- Job: the knee of a toggle in a circuit breaker. It joins two upper and two lower links, and two tension springs pull on it to snap the toggle over.
- Distances are from the mid-plane, the same on both sides.
- Upper links: 0.85 to 2.05 mm. Lower links: 2.15 to 3.35 mm. All have 3.1 mm holes, turn on the pin and are slid on from its ends.
- Spring hooks: 1.3 mm wire, centred at 6.7 mm. The springs are 6.5 mm across and pass fixed parts at 10.5 mm, so they must not wander sideways.
- The pin itself must also stay inside 10.5 mm and keep itself centred.
- Load on each side: up to 94 N from the spring (estimated) and 40 N from the lower link, both held by the upper link.
- The hooks rock on the pin at each of 5,000 operations.
- Quantity: 100,000 a year.

The springs pull well outside the links, so bending sizes this pin, and the hooks must stay where they are put.

- **Shank:** 3 mm in diameter, 17.2 mm long. The moment at the upper link is 94 × (6.7 − 1.45) + 40 × (2.75 − 1.45) = 545 N·mm. On a section modulus of 2.65 mm³ that is 206 MPa.
- **Collar:** 5 mm across and 1.6 mm wide, in the 1.7 mm between the upper links. It centres the pin, and both ends stay slim enough for the links to slide on.
- **Grooves:** 1.4 mm wide and 0.3 mm deep, at 6.7 mm on each side. The springs have only 10.5 − 6.7 − 3.25 = 0.55 mm beside them, and a hook on a smooth pin could use that up.

The collar is upset from wire and the grooves are rolled, so nothing is turned. The pin is hardened to 36 HRC against the rocking hooks and links, then zinc-plated and baked.

CAD program (OpenSCAD, mm):

```openscad
// Knee pin. Its collar lies between the upper links; the main springs hook in its grooves.

$fn = 96;

PIN = 3;
SPRING_X = 6.7;
BOTH = [1, -1];

KNEE_COLLAR = [5, 1.6];
KNEE_HALF = 8.6;
KNEE_GROOVE = [2.4, 1.4];

module groove() {
    difference() {
        cylinder(d = 2 * PIN, h = KNEE_GROOVE[1], center = true);
        cylinder(d = KNEE_GROOVE[0], h = KNEE_GROOVE[1] + 1, center = true);
    }
}

module pin() {
    difference() {
        union() {
            cylinder(d = PIN, h = 2 * KNEE_HALF, center = true);
            cylinder(d = KNEE_COLLAR[0], h = KNEE_COLLAR[1], center = true);
        }
        for (i = BOTH)
            translate([0, 0, i * SPRING_X])
                groove();
    }
}

pin();
```
